We need the sheet for the rotor core of a four-pole, 400 W induction motor at 50 Hz. 150 of them make a pack 75 mm long, so at 6,000 motors a year the number is 900,000.

The core turns inside a stator of 62 mm bore with 24 slots. It is pressed onto a knurled shaft seat, 20.08 mm across. An aluminium cage is die-cast through the pack under pressure, and metal must not escape into the air gap. The cage's bars are skewed by one stator slot pitch, 15 degrees over the length of the pack. The sheets must hold together as a pack on the way to the casting machine without any extra part. Rated speed is 1,400 rpm.

900,000 sheets mean a progressive die, and 75 mm over 150 sheets means 0.5 mm strip, here M400-50A. The outside is 61.4 mm once the cast rotor has been skimmed by 0.1 mm a side, for an air gap of 0.3 mm. The die therefore cuts it at 61.6 mm; the model shows it skimmed.

There are 30 slots, a different number from the stator's 24, so the teeth never all line up. Each slot narrows inward from 3.1 to 1 mm, which keeps the iron between slots close to 2.9 mm wide all the way and its flux even. The slots are closed by a bridge at the rim, 0.65 mm as cut and cast and 0.55 mm once skimmed; this holds the molten aluminium in.

Three half-sheared pegs, 2.5 mm across and 0.25 mm high on a 14 mm radius, press into the pits of the next sheet and make the pack. They sit between bore and slots, away from the busiest iron. For the skew, the die turns each sheet 0.1 degree against the last, which shifts a peg by 0.024 mm in its pit. That is more than its grip of 0.01 mm a side, so the first packs must show that they hold together and keep their skew. Pegs in every sheet would also lock each pack to the next one in the die. So in one sheet of every 150, at the end where the pegs would stand out, the die pierces three 2.48 mm holes right through instead, with punches that work only on every 150th stroke. The holes take the neighbour's pegs with the same grip as the pits. The model builds this sheet as `end_sheet`, and the one that the pack has 149 of as `result`.

The 20 mm bore grips the knurl.

The model, in build123d:

```python
"""Rotor lamination, as skimmed in the cast rotor; the die cuts its outside 0.2 mm larger across."""

import math
from build123d import *

UP = (Align.CENTER, Align.CENTER, Align.MIN)


def polar(radius, angle):
    return radius * math.cos(math.radians(angle)), radius * math.sin(math.radians(angle))


SHEET_T = 0.5
STATOR_BORE = 62
AIR_GAP = 0.3
DIMPLE_D, DIMPLE_H, DIMPLE_GRIP = 2.5, 0.25, 0.02  # half-sheared pegs, each pressed into the pit of the next sheet
ROTOR_DIMPLES = [polar(14, 120 * k) for k in range(3)]
ROTOR_D = STATOR_BORE - 2 * AIR_GAP
ROTOR_BORE = 20
BARS = 30
BAR_TOP_R = 28.6
BAR_TOP_W = 3.1
BAR_FOOT_R = 18.4
BAR_FOOT_W = 1


def interlocking(sheet, dimples):
    with BuildPart() as lamination:
        extrude(sheet, amount=SHEET_T)
        with Locations(*[(*p, SHEET_T) for p in dimples]):
            Cylinder(DIMPLE_D / 2, DIMPLE_H, align=UP)
        with Locations(*dimples):
            Cylinder((DIMPLE_D - DIMPLE_GRIP) / 2, DIMPLE_H, align=UP, mode=Mode.SUBTRACT)
    return lamination.part


def rotor_slot():
    top, foot = BAR_TOP_W / 2, BAR_FOOT_W / 2
    with BuildSketch() as slot:
        with BuildLine():
            Line((BAR_FOOT_R, foot), (BAR_TOP_R, top))
            ThreePointArc((BAR_TOP_R, top), (BAR_TOP_R + top, 0), (BAR_TOP_R, -top))
            Line((BAR_TOP_R, -top), (BAR_FOOT_R, -foot))
            ThreePointArc((BAR_FOOT_R, -foot), (BAR_FOOT_R - foot, 0), (BAR_FOOT_R, foot))
        make_face()
    return slot.sketch


with BuildSketch() as sheet:
    Circle(ROTOR_D / 2)
    Circle(ROTOR_BORE / 2, mode=Mode.SUBTRACT)
    with PolarLocations(0, BARS):
        add(rotor_slot(), mode=Mode.SUBTRACT)

with BuildPart() as end_sheet:  # one in each pack: holes for its neighbour's pegs, and no pegs to lock the next pack
    extrude(sheet.sketch, amount=SHEET_T)
    with Locations(*ROTOR_DIMPLES):
        Cylinder((DIMPLE_D - DIMPLE_GRIP) / 2, SHEET_T, align=UP, mode=Mode.SUBTRACT)

result = interlocking(sheet.sketch, ROTOR_DIMPLES)
```
